On a robot's slewing turret, this piece joins the arm's base block to the turning ring of the bearing. Take the ring's top face as height 0 and its axis as centre. A spindle flange, 76 mm across and 4 mm thick, lies on the ring; eight M5 screws on a 65 mm circle go through it into the ring. The fixed ring around is 184 mm across, level with height 0, and carries a felt seal of 170 to 182 mm that works at 1 mm thickness. The block's four M6 screws stand at x ±18, y −48 and 50, and reach 7 mm below its flat underside. Cables rise through a 28 mm bore. Two M6 stop screws, at radius 66 mm and 228° and 272°, must dip into a groove 4 mm deep in the fixed ring. The arm overturns with 260 N m, outdoors. Fifty a year.

This is a round part with two faces that must run true, so it is turned from 6061-T6, jig-drilled and anodised.

Its underside stands at height 1, where it presses on the felt. A recess 76 mm wide and 3 mm deep drops over the spindle's flange and centres the disc. The disc is 8 mm thick. That leaves 5 mm over the flange, enough to sink the M5 heads flush so that the block can lie flat over them.

The M6 threads go through the full 8 mm, and the block's screws use 7 mm of it without touching the fixed ring. At 260 N m, with the screw pairs 98 mm apart, each of the loaded pair pulls about 1,330 N.

The stop screws have their own M6 threads, so a 12 mm screw stands 4 mm out below and enters the groove by 3 mm. At 184 mm the disc covers the whole felt ring.

The model, in FreeCAD:

```python
"""Turret disc. Here z = 0 is its top face, which stands at height 9 above the bearing ring's top."""

import math
import FreeCAD as App
import Part
from FreeCAD import Vector

SIDES = (1, -1)
CLEAR = {2: 2.4, 2.5: 2.9, 3: 3.4, 4: 4.5, 5: 5.5, 6: 6.6, 8: 9}
SINK_D = 2.24
TURRET_D = 184
SEAL_T = 1
DISC_T = 8
SLEW_INNER = 65
SPINDLE_BORE, SPINDLE_FLANGE, SPINDLE_FLANGE_T = 28, 76, 4
STOP_R = 66
STOP_TURNS = (228, 272)
BLOCK_SCREWS = [(s * 18, y) for s in SIDES for y in (-48, 50)]


def ring(d, count, start=0):
    return [polar(d / 2, start + k * 360 / count) for k in range(count)]


def polar(r, angle):
    return r * math.cos(math.radians(angle)), r * math.sin(math.radians(angle))


def drilled(shape, points, d, depth):
    return shape.cut([Part.makeCylinder(d / 2, depth, Vector(x, y, -depth)) for x, y in points])


def sunk(shape, points, d, mouth):
    depth = (mouth - d) / 2
    return shape.cut([Part.makeCone(d / 2, mouth / 2, depth, Vector(x, y, -depth)) for x, y in points])


def countersunk(shape, points, m, depth):
    shape = drilled(shape, points, CLEAR[m], depth)
    return sunk(shape, points, CLEAR[m], SINK_D * m)


def chamfered(shape, level, size):
    """Chamfers all edges that lie at level."""
    edges = [e for e in shape.Edges if all(abs(v.Z - level) < 1e-4 for v in e.Vertexes)]
    return shape.makeChamfer(size, edges)


recess = SPINDLE_FLANGE_T - SEAL_T - DISC_T
disc = Part.makeCylinder(TURRET_D / 2, DISC_T, Vector(0, 0, -DISC_T))
disc = disc.cut(Part.makeCylinder(SPINDLE_FLANGE / 2, recess + DISC_T, Vector(0, 0, -DISC_T)))
disc = drilled(disc, [(0, 0)], SPINDLE_BORE, DISC_T)
disc = chamfered(disc, -DISC_T, 0.5)
disc = chamfered(disc, 0, 1)
disc = countersunk(disc, ring(SLEW_INNER, 8), 5, DISC_T)
disc = drilled(disc, BLOCK_SCREWS, 6, DISC_T)
disc = drilled(disc, [polar(STOP_R, a) for a in STOP_TURNS], 6, DISC_T)

result = disc
Part.show(result)
```
